- A hydraulic cylinder pushes a grab's jaw through a 20 mm pin. This part holds one end of that pin in the jaw's side plate.
- Datum: the side plate's outer face. The plate is 6 mm thick, with a 30.3 mm hole.
- The two side plates are 70 mm apart inside. The cylinder's eye, 44 mm long, sits midway between them and must stay centred with about 1 mm free on each side.
- A separate collar on the other plate locks the pin; both bores must line up.
- Load: 20.6 kN across the pin at this end.
- Works in mud and grit. 600 needed each year.

The eye leaves 13 mm free on each side. If only the plate held the pin, it would bend across that gap, and the eye could wander. So the collar reaches inward: its 30 mm pilot is 18 mm long, passes through the plate and stops 1 mm short of the eye. It supports the pin beside the load and centres the eye, without loose spacers.

Outside it stands 8 mm high, which makes the bore 26 mm long. Its two 1 mm chamfers leave 24 mm. The pin ends 1 mm inside the collar and has a 1 mm chamfer too, so it bears on 23 mm: 20,600 / (20 × 23) = 45 MPa. The body is 36 mm across and widens to a 44 mm foot on the plate.

It is turned from S355 bar, as it is welded to the side plate. Welding pulls the plates slightly out of line, so I leave the bore rough, at 18 mm, and finish it to the 20 mm drawn together with the opposite collar in one pass.

The model, in CadQuery:

```python
"""Lower collar, its bore drawn as finished after welding."""

import cadquery as cq

LEAD = 1  # lead-in chamfer
PIN_D = 20
FOOT, FOOT_LAND = 4, 1  # the foot stands out 4 all round: a land 1 high, then a 45-degree cone up to the body
LOWER_COLLAR = (36, 8, 30, 18, PIN_D)


def half_section(points):
    """Half the section of a round piece, from (diameter, z) corners."""
    return cq.Workplane("XZ").polyline([(d / 2, z) for d, z in points]).close()


sizes = LOWER_COLLAR

d, height, pilot, length, bore = sizes
part = (
    half_section([(bore, -length), (pilot, -length), (pilot, 0), (d + 2 * FOOT, 0), (d + 2 * FOOT, FOOT_LAND),
                  (d, FOOT_LAND + FOOT), (d, height), (bore, height)])
    .revolve(360, (0, 0, 0), (0, 1, 0))
    .faces("<Z or >Z").edges().chamfer(LEAD)
)

result = part
```
